At the top of a lifting column, one part holds two guide rods and the upper end of a ball screw. Origin: screw axis, underside of the part; y to the rear; mm.

- Rods: Ø16 at x ±40, ending at z 10, tapped M4. Screws reach them from above, through a cap.
- Cap: lies on top; two more M4 at (0, ±30).
- Screw bearing: 6000, 26 × 8, nominally from z 0 to 8. Its height varies by up to 1.8, and it must not be loaded endwise. The screw ends at z 11.
- Rear covers: M4 at x ±30 and ±46, z 10, on the plane y 57.5.
- Sensor rail: 30 wide, front face at y 49, M4 at (0, z 10).
- Room: x ±57.5, y −42 to 57.5.
- Load: at the upper stop, 900 N up on a Ø26 ring round each rod.
- Dry; 100 a year.

Screw and rods must be parallel, so their three seats are milled in one set-up from below. Aluminium 6061-T6 machines quickly and needs no coating in a dry column.

The plate is 20 mm thick. The rods enter 10 mm, and 10 mm remains above them for the 4.5 mm screw holes. The threads for covers and rail sit at mid-height in the rear edges.

The bearing's seat is 26 mm in diameter and 10.5 mm deep. This leaves 2.5 mm above the 8 mm bearing, more than the 1.8 mm by which its height can vary, so the screw is guided sideways but never squeezed endwise. A 22 mm hole above clears the screw's end.

At the upper stop the force acts round the rods and goes straight into their M4 screws: 900 N on 8.8 mm² is about 100 MPa. The plate itself is hardly bent.

Outside, it is 114.4 × 99 mm, with a 42 mm notch for the rail.

CAD program (build123d, mm):

```python
"""Head plate."""

from build123d import *

PITCH = {3: 0.5, 4: 0.7, 5: 0.8, 6: 1, 8: 1.25}
TAP_DRILL = {3: 2.5, 4: 3.3, 5: 4.2, 6: 5, 8: 6.8}
CLEARANCE = {3: 3.4, 4: 4.5, 5: 5.5, 6: 6.6, 8: 9}
SHEET = 1.5
BEARING_6000 = (10, 26, 8, 15.1)
COLUMN_W = 118
CAP_SCREW_SPAN = 60
ROD_SPAN = 80
COLUMN_INNER = COLUMN_W / 2 - SHEET
END_PLATE_T, END_PLATE_FRONT, HEAD_LIP_D = 20, -41.5, 22
HEAD_FLOAT = 2.5  # room over the screw's upper bearing; the lengths that place it stray by 1.8 at most
COVER_SCREW_X = (30, 46)
RODS = [(-ROD_SPAN / 2, 0), (ROD_SPAN / 2, 0)]
CAP_SCREWS = [(0, -CAP_SCREW_SPAN / 2), (0, CAP_SCREW_SPAN / 2)]
ROD_D = 16
ROD_SEAT = 10
RAIL_Y = 49
RAIL_NOTCH = 42
UP = (0, 0, 1)
DOWN = (0, 0, -1)
REAR = (0, 1, 0)
UNDER = (Align.CENTER, Align.CENTER, Align.MAX)


def facing(way, *points):
    """Places on a face that looks that way."""
    return [Plane(point, (0, 1, 0) if way[0] else (1, 0, 0), way).location for point in points]


def level(z, points, way=UP):
    """Places of a plan pattern at one height."""
    return facing(way, *[(x, y, z) for x, y in points])


def drill(places, diameter, depth):
    with Locations(*places):
        Cylinder(diameter / 2, depth, align=UNDER, mode=Mode.SUBTRACT)


def tap_blind(places, size, depth):
    """A thread, with its core hole two pitches deeper."""
    drill(places, TAP_DRILL[size], depth + 2 * PITCH[size])
    drill(places, size, depth)


def end_plate():
    """Blank of the plate: notch for the sensor rail, threads for rail and covers."""
    with BuildPart() as plate:
        with BuildSketch() as outline:
            with Locations((0, END_PLATE_FRONT)):
                Rectangle(2 * COLUMN_INNER - 0.6, COLUMN_INNER - END_PLATE_FRONT, align=(Align.CENTER, Align.MIN))
            fillet(outline.vertices(), 3)
            with Locations((0, COLUMN_INNER)):
                RectangleRounded(RAIL_NOTCH, 2 * (COLUMN_INNER - RAIL_Y), 5.5, mode=Mode.SUBTRACT)
        extrude(amount=END_PLATE_T)
        tap_blind(level(END_PLATE_T / 2, [(side * x, COLUMN_INNER) for x in COVER_SCREW_X for side in (-1, 1)] + [(0, RAIL_Y)], REAR), 4, 9)
    return plate.part


with BuildPart() as plate:
    add(end_plate())
    drill(facing(DOWN, (0, 0, 0)), BEARING_6000[1], BEARING_6000[2] + HEAD_FLOAT)  # the 6000 bearing floats
    drill(facing(DOWN, (0, 0, 0)), HEAD_LIP_D, END_PLATE_T)
    drill(level(0, RODS, DOWN), ROD_D, ROD_SEAT)
    drill(level(0, RODS, DOWN), CLEARANCE[4], END_PLATE_T)
    tap_blind(level(END_PLATE_T, CAP_SCREWS), 4, 10)

result = plate.part
```
